- What the finger presses to brake a compass card. There are two in each instrument, so 600 a year.
- Each screws on an M1.6 x 0.35 stem that reaches 2 mm into it. Its position is adjusted at assembly, then locked with thread lock.
- Its inner face is also the stop: it lands after about 0.95 mm and takes the full force of the finger.
- At one place it lands on the case wall, round a 1.7 mm hole. At the other it lands on a flat bar with a 1.8 mm slot, and runs in a 3 mm hole through a bracket.
- The bracket's outer face is 1.55 mm beyond the button's inner face at rest. The button must stay easy to press there.
- Outdoor use, close to a magnetic needle.

One button serves both places, so the bracket decides its size. A diameter of 2.8 mm runs in the 3 mm hole with 0.1 mm all round. It also covers the 1.8 mm slot by 0.5 mm on each side, enough to land on.

At 4.85 mm long it stands 3.3 mm out of the bracket, and still 2.35 mm when fully pressed. The outer edge is rounded to 0.4 mm for the finger.

The thread is 2.8 mm deep for 2 mm of stem, which leaves 0.8 mm of spare thread. The tapping drill goes to 3.5 mm and leaves 1.35 mm of solid end. Round the thread the wall is 0.6 mm. The button is turned from free-cutting brass rod, drilled and tapped in the same chucking, and tumbled.

The model, in CadQuery:

```python
"""Plunger button. Screwed on until a full press just holds the card, and locked there."""

import cadquery as cq

CASE_R = 35
BAR_T = 1
PLUNGER_D = 2.8
FRONT_PLUNGER_END = 41.8
PLUNGER_STEM = 1.6
BUTTON_EDGE = 0.4
BUTTON_TAP = 2.8
BUTTON_DRILL = 3.5
PLUNGER_STOP = 0.95
FRONT_BUTTON = CASE_R + BAR_T + PLUNGER_STOP
BUTTON_L = FRONT_PLUNGER_END - FRONT_BUTTON

button = (
    cq.Workplane("XY")
    .circle(PLUNGER_D / 2)
    .extrude(BUTTON_L)
    .faces(">Z")
    .edges()
    .fillet(BUTTON_EDGE)
    .faces("<Z")
    .workplane()
    .hole(PLUNGER_STEM, BUTTON_TAP)
    .faces("<Z")
    .workplane()
    .hole(1.25, BUTTON_DRILL)
)

result = button
```
